A drone's pilot camera and its radios sit in a unit that unclips from the nose without tools; this is its housing. Measured from the middle of the nose wall, two tapered 4 mm pegs stand at x ±12, and two hooks catch 3.3 mm forward, their lips at x ±18.2. Inside the unit, an adapter board of 30 x 24 mm, notched 6.4 mm wide at each peg, has its front face 4.8 mm forward. Seen from in front, with x to the right and y up, its two screws are at x 12, y 8.8 and x -12, y -8.8, and two foam pads behind its other two corners push the unit outward with 12 N. A transmitter on that board gives off up to 2.5 W through a finned block 17 mm square. The camera is 19 mm wide, with an M2 thread in each side, and its tilt must be adjustable. Two antennas with 3.5 mm stalks leave sideways. It flies in light rain, and 30,000 are built a year.

The latches must flex each time the unit comes off, so I mould the housing in plain PA6. It is a box of 36 x 28 x 25 mm with 1.4 mm walls.

Slits 17 mm long free a latch in each side wall. Its 1 mm barb must move 0.8 mm to pass the lip, which strains the wall about 0.9% over the 14 mm behind it. Two long bosses take the pegs and carry the side loads. One bore is round and the other a slot, so the nylon can swell.

Two more bosses take the adapter board's screws, and two ribs back the board against the push of the pads. Three slots above and three below let air past the finned block. They also admit some rain, which can drain out below. On its way it can wet the live adapter board, and nothing in the housing keeps it off, so the board and its radios must get a waterproof coating, with their contacts masked, before the unit flies in rain.

Two cheeks in front, 19 mm apart, hold the camera by its side screws, so it tilts before they are tightened. The antennas push into 3.5 mm holes in the sides.

The model, in CadQuery:

```python
"""Camera housing. The origin is the middle of its open rim, 0.3 mm in front of the nose wall; z points forward, y up, and x to the right as seen from in front."""

import math
import cadquery as cq

DRAFT = 0.5
INSIDE_R = 0.5
SLOPE = math.tan(math.radians(DRAFT))
BOARD_T = 1.2
TAPPING_PILOT = 1.8
RIB_T = 1.2
POD_W, POD_H, POD_DEPTH, POD_WALL, POD_CORNER = 36, 28, 25, 1.4, 3
LATCH_W, LATCH_LENGTH, BARB, BARB_Z = 10, 17, 1, 3
PEG_X = 12
PEG_D = 4
PEG_PLAY = 0.05
PEG_BOSS = 6.2
ADAPTER_Z = 3.3
ADAPTER_X = 12
ADAPTER_Y = 8.8
LAND = 0.7
VENT_W, VENT_LENGTH, VENT_PITCH, VENT_Z = 4.4, 11, 6, 14
CAMERA_W = 19
CAMERA_Z = POD_DEPTH + 13
CHEEK_T = 2
ANTENNA_Y = 5
ANTENNA_Z = 20.3
ANTENNA_D = 3.5
CAMERA_PLUG_Y = -9.2
CORNERS = {"front right": (1, 1), "front left": (-1, 1), "rear left": (-1, -1), "rear right": (1, -1)}


def four(x, y):
    return [(sx * x, sy * y) for sx, sy in CORNERS.values()]


def level(z):
    """A workplane square to z that looks forward."""
    return cq.Workplane("XY", origin=(0, 0, z))


def rounded(width, height, radius):
    return cq.Sketch().rect(width, height).vertices().fillet(radius)


def pocket(outline, depth):
    """A drafted pocket with a radius round its floor."""
    room = cq.Workplane("XY").placeSketch(outline).extrude(depth, taper=DRAFT)
    return room.faces(">Z").edges().fillet(INSIDE_R)


ADAPTER_HOLES = four(ADAPTER_X, ADAPTER_Y)[::2]
ADAPTER_FRONT = ADAPTER_Z + BOARD_T


def pod_vents(reach):
    """The slots through the housing's top, over the transmitter's heat sink, as far out as reach."""
    start = POD_H / 2 - POD_WALL - 0.5
    return (
        cq.Workplane("XZ", origin=(0, start, VENT_Z))
        .rarray(VENT_PITCH, 1, 3, 1)
        .slot2D(VENT_LENGTH, VENT_W, 90)
        .extrude(start - reach)
    )


inside = POD_DEPTH - POD_WALL
side = POD_W / 2
housing = (
    cq.Workplane("XY")
    .placeSketch(rounded(POD_W, POD_H, POD_CORNER))
    .extrude(POD_DEPTH, taper=DRAFT)
)
mouth = rounded(POD_W - 2 * POD_WALL, POD_H - 2 * POD_WALL, POD_CORNER - POD_WALL)
housing = housing.cut(pocket(mouth, inside))

# a latch in each side wall: barb and slits
barb = (
    cq.Workplane("XZ")
    .polyline([(side - 0.5, 0), (side, 0), (side + BARB, BARB_Z - 0.6), (side + BARB, BARB_Z), (side - 0.5, BARB_Z)])
    .close()
    .extrude(LATCH_W / 2 - 0.5, both=True)
)
slits = (
    cq.Workplane("XY")
    .rarray(POD_W - POD_WALL, LATCH_W + 1, 2, 2)
    .rect(POD_WALL + 1, 1.15)
    .extrude(LATCH_LENGTH, taper=DRAFT)
)
housing = housing.union(barb).union(barb.mirror("YZ")).cut(slits)

# cheeks for the camera
cheeks = (
    cq.Workplane("YZ")
    .moveTo(-6, CAMERA_Z)
    .lineTo(-11, POD_DEPTH)
    .lineTo(11, POD_DEPTH)
    .lineTo(6, CAMERA_Z)
    .threePointArc((0, CAMERA_Z + 4.5), (-6, CAMERA_Z))
    .close()
    .extrude(side, both=True)
)
plates = (
    level(POD_DEPTH)
    .rarray(CAMERA_W + CHEEK_T - 2 * SLOPE * (CAMERA_Z - POD_DEPTH), 1, 2, 1)
    .rect(CHEEK_T, POD_H)
    .extrude(CAMERA_Z, taper=DRAFT)
)
pivot = cq.Workplane("YZ", origin=(0, 0, CAMERA_Z)).circle(1.1).extrude(side, both=True)
housing = housing.union(cheeks.intersect(plates)).cut(pivot)

# bosses for the body's pegs, which also pilot the adapter board; one bore is a slot, which lets the nylon swell
for x in (PEG_X, -PEG_X):
    foot = cq.Vector(x, 0, LAND + 0.1)
    housing = housing.union(
        cq.Solid.makeCone(PEG_BOSS / 2, PEG_BOSS / 2 + inside * SLOPE, inside - LAND, foot)
    ).cut(cq.Solid.makeCone(PEG_D / 2 + 0.7, PEG_D / 2 - 0.1, 0.8, foot))
bore = PEG_D + 2 * PEG_PLAY
housing = housing.cut(
    cq.Workplane("XY").center(PEG_X, 0).circle(bore / 2).extrude(inside + 0.3, taper=DRAFT)
).cut(
    cq.Workplane("XY").center(-PEG_X, 0).slot2D(bore + 0.4, bore).extrude(inside + 0.3, taper=DRAFT)
)

# two bosses for the adapter board's screws, and two ribs that back it opposite the foam pads
rib_length = inside - ADAPTER_FRONT
for x, y in ADAPTER_HOLES:
    housing = housing.union(cq.Solid.makeCone(2.1, 2.28, rib_length, cq.Vector(x, y, ADAPTER_FRONT)))
housing = housing.cut(
    level(ADAPTER_FRONT).pushPoints(ADAPTER_HOLES).circle(TAPPING_PILOT / 2).extrude(9, taper=DRAFT)
)
narrowing = 2 * SLOPE * rib_length
for x, y in four(ADAPTER_X, POD_H / 2 - POD_WALL - 0.6)[1::2]:
    rib = (
        level(ADAPTER_FRONT)
        .center(x, y)
        .rect(RIB_T + 0.2 - narrowing, 2.6 - narrowing)
        .workplane(offset=rib_length)
        .rect(RIB_T + 0.2, 2.6)
        .loft()
    )
    housing = housing.union(rib)

# the camera lead's hole, vents in front, above and below, and the antennas' holes
housing = housing.cut(
    level(inside).pushPoints([(0, CAMERA_PLUG_Y + 2), (0, 7)]).slot2D(10, 4).extrude(POD_WALL)
)
vents = pod_vents(POD_H / 2)
housing = housing.cut(vents).cut(vents.mirror("XZ"))
for way in (1, -1):
    housing = housing.cut(
        cq.Workplane("YZ", origin=(way * side, ANTENNA_Y, ANTENNA_Z))
        .circle(ANTENNA_D / 2)
        .extrude(POD_WALL + 0.5, both=True)
    )

result = housing
```
